The fixed foot of a palletizing robot holds the slewing reducer and guides the cables. Datum: foot face and slewing axis, x toward the connector box.

- Stand: M24 bolts on radius 458, ±12° about 45, 135, 225 and 315°; 20 mm pins on radius 470 at 45 and 225°.
- Reducer: seat 145 high, pilot 440, 28 M16 on radius 243 from 0°, 12 mm dowel at 186.4°.
- Oil cover beneath: 384 across, seat 87 high, eight M8 on radius 181 from 22.5°.
- Connector box: seat 19 high, M6 at (434, ±182) and (578, ±135).
- Cable loop: radius 345. M8 clamp at 50°, 30 high; saddle at (402, 50), 10 high, two M6 64 apart, along 50°.
- Rp3/8 oil ports 96 high at −90 and −45°.
- Turning drum: 816 inside, from 62 up.
- Crash: 55 kN m tilt, 21 kN m twist.
- Wet dust. 400 yearly.

Neck, cable trough and bolting flange form one ring-shaped body with many thread positions. A sand casting gives that in one piece. The part never moves, so weight costs no drive torque, and ductile iron holds the M16 threads well.

The neck runs from about radius 216 to 280, which puts metal on both sides of the reducer's screws. In the crash the most loaded of them sees 2 × 55 / (28 × 0.243) = 16 kN, and a foot bolt 2 × 55 / (8 × 0.458) = 30 kN.

The trough's floor is 22 high and ends at a rim 58 high, 4 below the drum. Four 7 mm holes drain it, but not the saddle's seat, which lies 12 lower and would keep a pool of up to 0.2 l round the cables. So that seat has a 7 mm hole of its own, right through at (345, 50), clear of saddle and cables. A flat tongue carries the connector box. Under the foot only the outer ring bears; the inside is relieved by 2, so that less is milled and the base can't rock. Bolt seats are 60 across for an impact socket. The dowel's slot is radial, because the pilot already centres the reducer.

The part in CadQuery (millimetres):

```python
"""Base."""

import math
import cadquery as cq


def polar(r, angle, centre=(0, 0)):
    return centre[0] + r * math.cos(math.radians(angle)), centre[1] + r * math.sin(math.radians(angle))


def circle_of(count, r, first=0, centre=(0, 0)):
    return [polar(r, first + 360 * k / count, centre) for k in range(count)]


CENTRE = (0, 0)
DRAFT, STOCK, LEAD_IN, PLAY = 1.5, 3, 0.8, 0.04
MILLED_PLAY = 0.12  # added to the seats of bought pilots over 100
SEAL_LEAD = (4, 20)  # length and angle of the lead-in of a bore that an O-ring slides into
G38 = 16.66
SPIGOT_D = 440
CASE_SEAT = -85
CASE_END = -115
CASE_R, CASE_DOWEL_TURN = 243, 180 + 180 / 28
CASE_SCREWS = circle_of(28, CASE_R)
COVER_D = 384
COVER_BORE = 320
COVER_DEPTH = 58
COVER_SCREWS = circle_of(8, 181, 22.5)
A1_FACE = 230


def turned(points):
    """A body of revolution about z, from corners (r, z) or (r, z, radius); the first corner is sharp."""
    profile = cq.Workplane("XZ").moveTo(*points[0])
    for before, here, after in zip(points, points[1:], points[2:] + points[:1]):
        p = cq.Vector(*here[:2])
        if len(here) == 2:
            profile = profile.lineTo(p.x, p.y)
            continue
        radius = here[2]
        a = (cq.Vector(*before[:2]) - p).normalized()
        b = (cq.Vector(*after[:2]) - p).normalized()
        half = a.getAngle(b) / 2
        start, end = (p + way * (radius / math.tan(half)) for way in (a, b))
        middle = p + (a + b).normalized() * (radius / math.sin(half) - radius)
        profile = profile.lineTo(start.x, start.y).threePointArc((middle.x, middle.y), (end.x, end.y))
    return profile.close().revolve(360, (0, 0, 0), (0, 1, 0))


def slab(x, y, z, end, r, draft=0):
    """A block with rounded corners that is widest at z and runs to end."""
    profile = cq.Sketch().rect(x[1] - x[0], y[1] - y[0]).vertices().fillet(r)
    return cq.Workplane(origin=(sum(x) / 2, sum(y) / 2, z)).placeSketch(profile).extrude(end - z, taper=draft)


def boss(at, d, z0, z1, edge=3, draft=3.0):
    """A round, drafted boss that rises from z0 to its face of diameter d at z1."""
    foot = d / 2 + abs(z1 - z0) * math.tan(math.radians(draft))
    return turned([(0, z0), (foot, z0), (d / 2, z1, edge), (0, z1)]).translate((*at, 0))


def holes(at, d, start, end):
    return cq.Workplane(origin=(0, 0, start)).pushPoints(at).circle(d / 2).extrude(end - start)


def bore(at, d, start, end, lead=(LEAD_IN, 45)):
    """A fit that runs down from start, with a lead-in."""
    length, angle = lead
    r = d / 2
    mouth = r + length * math.tan(math.radians(angle))
    return turned([(0, end), (r, end), (r, start - length), (mouth, start), (0, start)]).translate((*at, 0))


BASE_D, BASE_SEAT, BASE_RELIEF, TROUGH_FLOOR, BOLT_SEAT = 994, A1_FACE + CASE_SEAT, 2, 22, 28
BOX_TURN = 45  # the base is drawn with its tongue for the connector box along x
DRAIN_HOLES = circle_of(4, 345, 20)
BASE_BOLTS = [polar(458, quarter + side - BOX_TURN) for quarter in range(0, 360, 90) for side in (-12, 12)]
BASE_PINS = circle_of(2, 470, 90 - BOX_TURN)
BOX_X = (390, 610)
BOX_SEAT = 19
BOX_FOOT_X = (412, 456)
BOX_SCREWS = [(sum(BOX_FOOT_X) / 2, y) for y in (-182, 182)]
PANEL_FOOT_SCREWS = [(578, y) for y in (-135, 135)]
LOOP_R = 345
LOOP_BASE_CLAMP = 95
CLAMP = polar(LOOP_R, LOOP_BASE_CLAMP - BOX_TURN)
SADDLE = (402, 50)
SADDLE_TURN = 140
SADDLE_SEAT = 10
SADDLE_SPAN = 64

# casting
top, floor = BASE_SEAT + STOCK, BASE_SEAT - COVER_DEPTH - STOCK
body = turned([
    (BASE_D / 2 - 0.5, -STOCK), (BASE_D / 2, BASE_RELIEF), (BASE_D / 2 - 1, 30, 8), (420, 58, 10), (402, 58, 5),
    (400, TROUGH_FLOOR, 24), (283, TROUGH_FLOOR, 15), (279, top), (216, top), (214, floor + 26, 3),
    (COVER_BORE / 2, floor + 26), (COVER_BORE / 2 + 1, floor), (250, floor, 15), (256, BASE_RELIEF),
    (405, BASE_RELIEF), (410, -STOCK),
])
body = body.union(slab((400, BOX_X[1] - 2), (-158, 158), BASE_RELIEF, TROUGH_FLOOR, 10, DRAFT))  # the box's floor
body = body.cut(slab((330, 700), (-204, 204), 70, TROUGH_FLOOR, 12, 5))
bolt_pocket = slab((420, 560), (-135, 135), 70, BOLT_SEAT + STOCK, 35, 6)
for quarter in range(0, 360, 90):
    body = body.cut(bolt_pocket.rotate((0, 0, 0), (0, 0, 1), quarter - BOX_TURN))
body = body.union(boss(CLAMP, 38, TROUGH_FLOOR - 5, 33))

# foot and drains
body = body.cut(holes([CENTRE], BASE_D + 20, -STOCK - 1, 0))
body = body.cut(holes(DRAIN_HOLES, 7, TROUGH_FLOOR, BASE_RELIEF))

# the seat of the oil cover behind a reducer
cover_seat = BASE_SEAT - COVER_DEPTH
body = body.cut(holes([CENTRE], COVER_D + 2, cover_seat - STOCK - 1, cover_seat))
body = body.cut(holes(COVER_SCREWS, 8, cover_seat, cover_seat + 20))

# what a reducer's case is bolted to
body = body.cut(holes([CENTRE], 580, BASE_SEAT + 10, BASE_SEAT))
body = body.cut(bore(CENTRE, SPIGOT_D + MILLED_PLAY, BASE_SEAT, BASE_SEAT + CASE_END - CASE_SEAT - 2, SEAL_LEAD))
body = body.cut(holes(CASE_SCREWS, 16, BASE_SEAT, BASE_SEAT - 38))
# A pilot centres each flange of a reducer, so its dowel lies in a radial slot and only sets its turn.
dowel_d = 12
dowel_slot = slab(
    (CASE_R - dowel_d / 2 - 2, CASE_R + dowel_d / 2 + 2),
    (-(dowel_d + PLAY) / 2, (dowel_d + PLAY) / 2),
    BASE_SEAT, BASE_SEAT - 17, 4,
)
body = body.cut(dowel_slot.rotate((0, 0, 0), (0, 0, 1), CASE_DOWEL_TURN))

# bolts and pins
body = body.cut(holes(BASE_BOLTS, 60, BOLT_SEAT + 30, BOLT_SEAT))  # room for a 36 mm impact socket
body = body.cut(holes(BASE_BOLTS, 26, BOLT_SEAT, -0.5))
for pin in BASE_PINS:
    body = body.cut(bore(pin, 20, BOLT_SEAT + STOCK, 0))

# connector box and panel
for x, y in [
    ((BOX_FOOT_X[0] - 10, 500), (150, 197)),
    ((BOX_FOOT_X[0] - 10, 500), (-197, -150)),
    ((BOX_X[1] - 55, BOX_X[1] + 10), (-170, 170)),
]:
    body = body.cut(slab(x, y, TROUGH_FLOOR + 1, BOX_SEAT, 10))
body = body.cut(holes(BOX_SCREWS + PANEL_FOOT_SCREWS, 6, BOX_SEAT, BOX_SEAT - 14))

# saddle
body = body.cut(holes([SADDLE], 150, TROUGH_FLOOR + 1, SADDLE_SEAT))
body = body.cut(holes([(345, 50)], 7, SADDLE_SEAT, BASE_RELIEF))  # the seat lies lower than the trough's drain holes
body = body.cut(holes(circle_of(2, SADDLE_SPAN / 2, SADDLE_TURN + 90, SADDLE), 6, SADDLE_SEAT, 0))

# a spot face and the tapped hole for a clamp's stud
body = body.cut(holes([CLAMP], 46, 34, 30))
body = body.cut(holes([CLAMP], 8, 30, 14))

# oil ports, ISO 7 Rp3/8, and their passages
oil_port = cq.Workplane("YZ", origin=(281, 0, 96)).circle(G38 / 2).extrude(265 - 281)
oil_passage = cq.Workplane("YZ", origin=(265, 0, 96)).circle(10 / 2).extrude(COVER_BORE / 2 - 1 - 265)
for angle in (-90, -45):
    body = body.cut(oil_port.rotate((0, 0, 0), (0, 0, 1), angle))
    body = body.cut(oil_passage.rotate((0, 0, 0), (0, 0, 1), angle))

result = body
```
